Both rear wheels of a 340 kg tug hang on two axle stands, and this part is what the stands are fixed to. The wheels must run parallel, or the tug drags sideways.

Take the vehicle's centre line and the axle line as datum. Each stand has a foot 50 mm wide and 96 mm long, centred at x ±120. Its M10 screws are at y ±33 and reach 11 mm below its foot. Its 6 mm dowels are at (105, -40) and (135, 40) on the right, (-105, 40) and (-135, -40) on the left.

Below is a welded 5 mm steel floor with an opening of 44 x 100 mm under each stand. The wheel boxes' walls stand at x ±148. The foot must lie 10 mm above the floor.

At worst one wheel carries 1070 N, 60 mm outboard of its stand's centre. We build 300 tugs a year.

Parallel wheels are the point here, so one piece carries both stands. I saw it from 110 x 10 mm flat bar in S235, 290 mm long, which leaves 3 mm to each wheel box.

The bar reaches 7 mm past the stands' feet at front and back, which leaves room for a weld to the floor outside them. Its 10 mm thickness sets the height and gives the M10 screws a thread one diameter long. The load of 1070 N x 60 mm = 64 N m is small for that.

Welding pulls the floor about, so nothing is drilled beforehand. The four M10 threads and four 6 mm dowel holes are made in one jig after welding, right through into the floor's openings. The two stands then point the same way whatever the frame has done, and that keeps the wheels from dragging. The jig can't flatten the bar, though: if welding has bowed its top, the stands lean with it. So a straightedge goes across both seats before drilling, and a gap of more than 0.2 mm under a foot, which is 0.2 degrees over its 50 mm, is shimmed.

CAD program (CadQuery, mm):

```python
"""Axle pad."""

import cadquery as cq

PAD_L = 110
PAD_T = 10
STAND_X = (95, 145)
STAND_PITCH = 66
STAND_DOWELS = [(s * 15, s * 40) for s in (-1, 1)]
STAND_MID = sum(STAND_X) / 2


def shifted(spots, by):
    return [(a + by[0], b + by[1]) for a, b in spots]


result = (
    cq.Workplane("XY")
    .box(2 * STAND_X[1], PAD_L, PAD_T, centered=(True, True, False))
    .faces(">Z")
    .workplane(origin=(0, 0, PAD_T))
    .rarray(2 * STAND_MID, STAND_PITCH, 2, 2)
    .hole(10)
    .faces(">Z")
    .workplane(origin=(0, 0, PAD_T))
    .pushPoints([spot for s in (-1, 1) for spot in shifted(STAND_DOWELS, (s * STAND_MID, 0))])
    .hole(6)
)
```
